At the motor end of a belt axis, a housing holds the toothed pulley and closes the beam. Measure from the beam's end face, its underside and mid-width. The pulley axis is 50 mm out and 51.6 up. Its 30 mm belt is centred at -25; each run pulls 1,000 N at rest, the tight one up to 1,800 N. Two 35 x 62 x 9 mm bearings stand 38.6 mm apart about the belt, and the shaft spans ±55.3. Motors fit at ±60 with a 62 mm spigot, 4 mm long, and four M6 on 64 x 54 mm. The beam takes three M6 screws at height 7.5, offsets 0 and ±41, and 6 mm dowels at height 33, offsets ±49.5. A belt clamp 33.6 mm wide, its sleeve 35 mm long, must drop in from above, under a snap-on cover. A 10 mm buffer sits at offset -48.5, height 82.5. A mounting foot can be fixed to the outer face at height 22, by two M8 screws 80 mm apart and two 7 mm pins 40 mm apart. Yearly need: 1,500.

I extrude the side outline in 6063-T6 with a 56 mm hole through it, saw it 120 mm wide to suit the motor faces, and mill the rest. The hole saves boring from solid and leaves room for the shaft on the far side.

From the belt side a 62 mm bore runs 63.3 mm deep. The 3 mm step to the 56 mm hole stops the inner bearing, and a circlip holds the outer one. The bore's mouth also centres the motor; the other side has its own 62 mm recess, 4.5 mm deep.

The top opening is 66 x 35.2 mm, so the clamp drops in with 0.8 mm at each side. Shallow grooves in its walls hold a snap-on cover. A window 37 x 14 mm lets the lower run through.

The three beam screws pass right through, low down and clear of the belt. The dowels are pressed in here. The buffer has a 10 mm bore, 12 mm deep.

The part in FreeCAD (millimetres):

```python
"""Drive housing."""

import math
import FreeCAD as App
import Part
from FreeCAD import Vector

BELT_Y = -25
SHAFT_Z = 51.6
LEAD_IN = 0.5
EDGE_BREAK = 0.3                        # on the cut edges
DRILL_POINT = 140
PITCH = {2.5: 0.45, 4: 0.7, 5: 0.8, 6: 1, 8: 1.25}
TAP_DRILL = {4: 3.3, 5: 4.2, 6: 5, 8: 6.8}
CLEARANCE = {2.5: 2.9, 4: 4.5, 6: 6.6, 8: 9}
RUN_OUT = 3                             # pitches of drilled hole under a blind thread
BEARING_D = 62
BEARING_W = 9
WASHER_T = 2
TEETH_W = 34.6
BEARING_GAP = TEETH_W + 2 * WASHER_T
RING_D = 65
RING_GROOVE_W = 2.15
SLOT_R = 0.5
TROUGH_W, TROUGH_FLOOR = 35.2, 58.5     # about 0.8 clear of the belt clamps
RETURN_W, RETURN_Z = 37, (27.5, 38)     # chamber of the belt's lower run
TIE_PITCH = 41
TIE_Z = 7.5
TIE_RELIEF_D = 8
TIE_RELIEF = 50
TIE_SEAT_D, TIE_SEAT = 10.5, 6.5
DOWEL_D, DOWEL_L, DOWEL_Y, DOWEL_Z = 6, 20, 49.5, 33            # locating pins
DOWEL_GRIP = 0.02
DOWEL_DRILL_D = 5.8
HOUSING_L, HOUSING_W, HOUSING_FOOT, HOUSING_H = 100, 120, 0.5, 90.5
SHAFT_X = 50
CROWN_R = 160                           # the top falls away from above the shaft
RECESS = 4.5                            # plain 62 H7 centring for the motor's flange on both sides
COUPLING_D = 56                         # room for shaft and coupling on the far side
RING_SEAT = HOUSING_W / 2 + BELT_Y - BEARING_GAP / 2 - BEARING_W
BORE_DEPTH = RING_SEAT + 2 * BEARING_W + BEARING_GAP
MOTOR_HOLES, MOTOR_THREAD = (64, 54), 10                        # M6, round the 62 H7 centring
FOOT_Z, FOOT_PITCH, FOOT_THREAD = 22, 80, 14                    # M8, for a mounting foot
FOOT_PIN_PITCH, FOOT_PIN_D, FOOT_PIN_DEPTH = 40, 7, 2
POCKET_L, POCKET_W, POCKET_R = 66, TROUGH_W, 6.5                # opening under the cap, by which belt and clamps are changed
WINDOW_H, WINDOW_DEPTH, WINDOW_R = 14, 35, 6.5                  # way of the lower run
WINDOW_Z = sum(RETURN_Z) / 2
CATCH_X, CATCH_Z, CATCH_H, CATCH_DEPTH, CATCH_R = (10, 26), 78, 3, 1, 8         # grooves for the cap's barbs
BUFFER_Y = -48.5
BUFFER_Z = 82.5
BUFFER_HOLE_D = 10
BUFFER_HOLE, BUFFER_LEAD_IN = 12, 0.3
X, Y, Z = Vector(1, 0, 0), Vector(0, 1, 0), Vector(0, 0, 1)


def grid(pitches, counts=(2, 2), centre=(0, 0)):
    """The points of a centred rectangular pattern."""
    return [(centre[0] + (i - (counts[0] - 1) / 2) * pitches[0], centre[1] + (j - (counts[1] - 1) / 2) * pitches[1])
            for i in range(counts[0]) for j in range(counts[1])]


TIE_Y = [-TIE_PITCH, 0, TIE_PITCH]
MOTOR_POINTS = grid(MOTOR_HOLES, centre=(SHAFT_X, SHAFT_Z))


def drilled_depth(size, thread):
    return thread + RUN_OUT * PITCH[size]


def point_length(d):
    return d / 2 / math.tan(math.radians(DRILL_POINT / 2))


def turned(points):
    """A solid of revolution about z, from its half section in x and z."""
    outline = [Vector(x, 0, z) for x, z in points]
    return Part.Face(Part.makePolygon(outline + outline[:1])).revolve(Vector(0, 0, 0), Z, 360)


def blind_hole(d, depth, thread_d=None, thread=0, lead_in=0):
    """A drilled hole from z = 0 down, with its point, its tapped or reamed length and its lead-in."""
    mouth = (thread_d or d) / 2
    points = [(0, 0), (mouth + lead_in, 0)]
    if lead_in:
        points.append((mouth, -lead_in))
    if thread:
        points += [(mouth, -thread), (d / 2, -thread)]
    points += [(d / 2, -depth), (0, -depth - point_length(d))]
    return turned(points)


def tapped_hole(size, thread, lead_in=0):
    return blind_hole(TAP_DRILL[size], drilled_depth(size, thread), size, thread, lead_in)


def flat_hole(d, depth, lead_in):
    """A flat-bottomed hole from z = 0 down, with its 45 degree lead-in."""
    return turned([(0, 0), (d / 2 + lead_in, 0), (d / 2, -lead_in), (d / 2, -depth), (0, -depth)])


def placed(shape, point, outward):
    """The shape with its origin at the point and its z axis turned outward."""
    return shape.transformed(App.Placement(point, App.Rotation(Z, outward)).toMatrix())


def rounded_box(length, width, height, corner, axis, radius):
    """A box with its edges along the axis rounded."""
    box = Part.makeBox(length, width, height, corner)
    edges = [e for e in box.Edges if abs(e.tangentAt(e.FirstParameter).dot(axis)) > 0.9]
    return box.makeFillet(radius, edges)


def housing_height(x):
    return HOUSING_H - CROWN_R + math.sqrt(CROWN_R ** 2 - max(x - SHAFT_X, 0) ** 2)


def housing_section():
    """The housing's extruded outline, in x and z."""
    def arc(centre, radius, start, end):
        points = [Vector(centre[0] + radius * math.cos(a), 0, centre[1] + radius * math.sin(a))
                  for a in (start, (start + end) / 2, end)]
        return Part.Arc(*points).toShape()

    # the upper corner's rounding touches the crown at this angle
    corner_x = HOUSING_L - SLOT_R
    touch = math.acos((corner_x - SHAFT_X) / (CROWN_R - SLOT_R))
    crown_z = HOUSING_H - CROWN_R
    corner_z = crown_z + (CROWN_R - SLOT_R) * math.sin(touch)
    edges = [
        arc((SHAFT_X, crown_z), CROWN_R, math.pi / 2, touch),
        arc((corner_x, corner_z), SLOT_R, touch, 0),
        Part.makeLine(Vector(HOUSING_L, 0, corner_z), Vector(HOUSING_L, 0, HOUSING_FOOT + SLOT_R)),
        arc((corner_x, HOUSING_FOOT + SLOT_R), SLOT_R, 0, -math.pi / 2),
        Part.makeLine(Vector(corner_x, 0, HOUSING_FOOT), Vector(0, 0, HOUSING_FOOT)),
        Part.makeLine(Vector(0, 0, HOUSING_FOOT), Vector(0, 0, HOUSING_H)),
        Part.makeLine(Vector(0, 0, HOUSING_H), Vector(SHAFT_X, 0, HOUSING_H)),
    ]
    return Part.Face(Part.Wire(edges))


def housing_blank():
    """The housing's block with its two belt ways."""
    blank = housing_section().translated(Vector(0, -HOUSING_W / 2, 0)).extrude(Vector(0, HOUSING_W, 0))
    coupling = Part.makeCylinder(COUPLING_D / 2, HOUSING_W + 2, Vector(SHAFT_X, -HOUSING_W / 2 - 1, SHAFT_Z), Y)
    pocket = rounded_box(2 * POCKET_L, POCKET_W, HOUSING_H,
                         Vector(-POCKET_L, BELT_Y - POCKET_W / 2, TROUGH_FLOOR), Z, POCKET_R)
    window = rounded_box(WINDOW_DEPTH, RETURN_W, WINDOW_H,
                         Vector(0, BELT_Y - RETURN_W / 2, WINDOW_Z - WINDOW_H / 2), X, WINDOW_R)
    for tool in (coupling, pocket, window):
        blank = blank.cut(tool)
    return blank.removeSplitter().Solids[0]


side = HOUSING_W / 2
housing = housing_blank()

# edge breaks round both sides, the inner face and the belt opening
sides = sorted(housing.Faces, key=lambda f: f.CenterOfMass.y)
inner = min(housing.Faces, key=lambda f: f.CenterOfMass.x)
rim = [e for e in housing.Edges if all(abs(v.Y - BELT_Y) < POCKET_W / 2 + 0.1 and v.Z > housing_height(v.X) - 0.1 and v.X < POCKET_L + 0.1 for v in e.Vertexes)]
housing = housing.makeChamfer(EDGE_BREAK, [*sides[0].OuterWire.Edges, *sides[-1].OuterWire.Edges, *inner.Edges, *rim])

cuts = []
# bearing bore with the retaining ring's groove, and the far side's centring recess
cuts.append(placed(flat_hole(BEARING_D, BORE_DEPTH, LEAD_IN), Vector(SHAFT_X, -side, SHAFT_Z), -Y))
cuts.append(Part.makeCylinder(RING_D / 2, RING_GROOVE_W, Vector(SHAFT_X, -side + RING_SEAT, SHAFT_Z), -Y))
cuts.append(placed(flat_hole(BEARING_D, RECESS, LEAD_IN), Vector(SHAFT_X, side, SHAFT_Z), Y))
cuts.append(placed(flat_hole(COUPLING_D, RECESS, 2 * LEAD_IN), Vector(SHAFT_X, side - RECESS, SHAFT_Z), Y))
for s in (-1, 1):
    # the motor's screw holes
    for x, z in MOTOR_POINTS:
        cuts.append(placed(tapped_hole(6, MOTOR_THREAD, EDGE_BREAK), Vector(x, s * side, z), Vector(0, s, 0)))
# grooves for the cap's barbs
catch_l, catch_w = CATCH_X[1] - CATCH_X[0] + 2 * CATCH_R, POCKET_W + 2 * CATCH_DEPTH
cuts.append(rounded_box(catch_l, catch_w, CATCH_H,
                        Vector(sum(CATCH_X) / 2 - catch_l / 2, BELT_Y - catch_w / 2, CATCH_Z - CATCH_H), Z, CATCH_R))
# inner face
for y in (-DOWEL_Y, DOWEL_Y):
    cuts.append(placed(blind_hole(DOWEL_DRILL_D, DOWEL_L / 2 + 1, DOWEL_D - DOWEL_GRIP, DOWEL_L / 2, LEAD_IN), Vector(0, y, DOWEL_Z), -X))
cuts.append(placed(flat_hole(BUFFER_HOLE_D, BUFFER_HOLE, BUFFER_LEAD_IN), Vector(0, BUFFER_Y, BUFFER_Z), -X))
for y in TIE_Y:
    cuts.append(placed(blind_hole(TIE_RELIEF_D, TIE_RELIEF), Vector(0, y, TIE_Z), -X))
# outer face
for y in TIE_Y:
    cuts.append(Part.makeCylinder(CLEARANCE[6] / 2, HOUSING_L, Vector(HOUSING_L, y, TIE_Z), -X))
    cuts.append(Part.makeCylinder(TIE_SEAT_D / 2, TIE_SEAT, Vector(HOUSING_L, y, TIE_Z), -X))
for y in (-FOOT_PITCH / 2, FOOT_PITCH / 2):
    cuts.append(placed(tapped_hole(8, FOOT_THREAD), Vector(HOUSING_L, y, FOOT_Z), X))
for y in (-FOOT_PIN_PITCH / 2, FOOT_PIN_PITCH / 2):
    cuts.append(Part.makeCylinder(FOOT_PIN_D / 2, FOOT_PIN_DEPTH, Vector(HOUSING_L, y, FOOT_Z), -X))
for tool in cuts:
    housing = housing.cut(tool)
housing = housing.removeSplitter().Solids[0]
mouths = [e for e in housing.Edges if isinstance(e.Curve, Part.Circle) and abs(e.CenterOfMass.x - HOUSING_L) < 0.001]
housing = housing.makeChamfer(EDGE_BREAK, mouths)

result = housing
Part.show(result)
```
